A quadcopter rotor has two blades that swing freely on pins, so that they can fold. This part sits on the shaft and carries the blades from below. Heights in mm from the arm's underside:
- Shaft: knurled neck of 1.35, ending at z 17.2. The fixed pod below reaches z 13.4.
- Blades: eyes 6.4 across and 3.3 thick, with their middle at z 19.2.
- Pins: 2.0, at 6 each side of the axis. They hang from a bar above and end at z 16.1; their tips need support.
- The bar above rests on this part at z 20.3. One 1.2 screw on the axis holds it, with its tip at z 17.8.
- At 7,000 rpm each blade pulls outward with about 8 N. Torque is 5 mN m.
- 200,000 a year, all alike for both directions of turn.

Each pin is pulled outward by 8 N, and a pin held only at its top would lean. So the hub is a bar, 19.5 x 7.8 x 1.25 mm, with a 2.1 mm hole for each pin's tip. Its upper face lies at z 17.35, which leaves 0.2 mm under the blade eyes.

A 4.2 mm boss below takes the shaft and starts at z 13.9, half a millimetre above the pod. Its bore is 1.33 mm, 0.02 mm under the neck, with about 1.4 mm of wall round it to hold the press fit. A 3.6 mm post above carries the other bar. The bore narrows to a 0.95 mm pilot where the shaft ends, and the screw reaches 2.5 mm into the post without touching the steel.

It is moulded in ABS, which is stiff and takes both the knurl and the screw. A symmetrical shape serves both directions of turn with one mould.

The model, in build123d:

```python
"""Hub."""

import math
from build123d import *

WALL = 1.0
FINE_DRAFT = math.tan(math.radians(0.7))  # on the boss and the post
SMALL_PILOT = 0.95
SMALL_HEAD = 1.0
LEAD = 0.3
SHAFT_Z1 = 17.2
NECK_D, KNURL_BITE = 1.35, 0.02  # the shaft's knurled neck, and how much smaller the hub's bore is
HUB_Z, HUB_BAR_Z, HUB_TOP, BAR_T, BAR_L, BAR_W, BAR_R = 13.9, 16.1, 22.3, 1.25, 19.5, 7.8, 3.2
HUB_BOSS_D, HUB_POST_D, PIN_R, PIN_D = 4.2, 3.6, 6.0, 2.0


def boss(at, d, tip, root, slope=FINE_DRAFT):
    """A boss or core pin of diameter d at its tip, thicker toward its root."""
    return Solid.make_cone(d / 2, d / 2 + slope * abs(root - tip), abs(root - tip), Plane((*at, tip), z_dir=(0, 0, root - tip)))


def rod(at, d, z0, z1):
    return Solid.make_cylinder(d / 2, z1 - z0, Plane((*at, z0)))


def lead_in(at, d, mouth, way, size=LEAD):
    """The chamfer at the mouth of a bore that runs up (1) or down (-1) from there."""
    return Solid.make_cone(d / 2 + size + 0.1, d / 2 - 0.1, size + 0.2, Plane((*at, mouth - way * 0.1), z_dir=(0, 0, way)))


BAR_SEAT = HUB_TOP - SMALL_HEAD - WALL  # where the top bar bears on the hub's post

with BuildPart() as hub:
    with BuildSketch(Plane.XY.offset(HUB_BAR_Z)):
        RectangleRounded(BAR_L, BAR_W, BAR_R)
        with GridLocations(2 * PIN_R, 0, 2, 1):
            Circle(PIN_D / 2 + 0.05, mode=Mode.SUBTRACT)
    extrude(amount=BAR_T)
    add([boss((0, 0), HUB_BOSS_D, HUB_Z, HUB_BAR_Z + 0.5), boss((0, 0), HUB_POST_D, BAR_SEAT, HUB_BAR_Z + 0.5)])
    add([rod((0, 0), NECK_D - KNURL_BITE, HUB_Z - 1, SHAFT_Z1), lead_in((0, 0), NECK_D, HUB_Z, 1), rod((0, 0), SMALL_PILOT, SHAFT_Z1 - 1, HUB_TOP)], mode=Mode.SUBTRACT)

result = hub.part
```
